Before taking a picture, the photographer holds the shutter's blades open to focus. This lever does it, and must stay put without a catch.

Positions are radius and angle from the optical axis, anticlockwise from the front, with blades open.

- Pivot: fixed post, 2.47 mm diameter, at 46 mm, 5.5°.
- Knob: fixed by a 1.5 mm rivet at 57.8 mm, 11°.
- It pushes a round lug of 1.3 mm radius on the blade ring, now at 38.5 mm, 352.5°. A spring pushes the lug back anticlockwise with about 4 N.
- The lever swings 58° clockwise to let the blades shut.
- It passes through a slot in the case wall. At each end of the swing, the slot's end face lies 2.4 mm to the side of the line from post to knob, and serves as the stop.
- Height available: 1.3 mm.
- Quantity: 400 a year.

The blade spring can do the holding if the lever goes past dead centre. The finger's tip has a 1.2 mm radius and is centred 9.74 mm from the post. With the blades open it lies 4° beyond the line from post to lug. The lug's push then turns the lever further the same way, against the end of the slot, until the user pulls it back.

The knob arm is 4.8 mm wide, so that its flanks meet the slot's end faces at both ends of the 58° swing. The finger arm tapers from 4.4 mm at the post.

The lever is flat, 1 mm thick, and fits the 1.3 mm layer. It is laser cut from 301 spring strip and tumbled. Only the pivot needs a close fit, so that hole is reamed to 2.5 mm for the 2.47 mm post. The rivet hole is 1.6 mm.

The part in CadQuery (millimetres):

```python
"""Preview lever."""

from math import acos, atan2, cos, degrees, radians, sin, sqrt
import cadquery as cq


def at(r, angle):
    return cq.Vector(r * cos(radians(angle)), r * sin(radians(angle)), 0)


def bearing(p):
    return degrees(atan2(p.y, p.x)) % 360


T = 1
BORE_D = 2.5
POST_R = 46
PREVIEW = at(POST_R, 5.5)
PREVIEW_KNOB = at(57.8, 11)
RIVET_HOLE = 1.6
FINGER_R = 1.2
LUG_R = 1.3
PAST_CENTRE = 4
PREVIEW_LUG = at(38.5, -7.5)
PREVIEW_W = 4.8


def arm(a, ra, b, rb):
    """A tapered arm with round ends."""
    way, side = bearing(b - a), degrees(acos((ra - rb) / (b - a).Length))
    root = a + at(ra, way + side)
    tip = b + at(rb, way - side)
    return (
        cq.Workplane("XY")
        .moveTo(root.x, root.y)
        .threePointArc(a - at(ra, way), a + at(ra, way - side))
        .lineTo(tip.x, tip.y)
        .threePointArc(b + at(rb, way), b + at(rb, way + side))
        .close()
        .extrude(T)
    )


lug = PREVIEW_LUG - PREVIEW
length = lug.Length * cos(radians(PAST_CENTRE)) - sqrt((LUG_R + FINGER_R) ** 2 - (lug.Length * sin(radians(PAST_CENTRE))) ** 2)
lever = (
    arm(PREVIEW, PREVIEW_W / 2, PREVIEW_KNOB, PREVIEW_W / 2)
    .union(arm(PREVIEW, 2.2, PREVIEW + at(length, bearing(lug) + PAST_CENTRE), FINGER_R))
    .cut(cq.Workplane("XY").moveTo(PREVIEW.x, PREVIEW.y).circle(BORE_D / 2).extrude(T))
    .cut(cq.Workplane("XY").moveTo(PREVIEW_KNOB.x, PREVIEW_KNOB.y).circle(RIVET_HOLE / 2).extrude(T))
)

result = lever
```
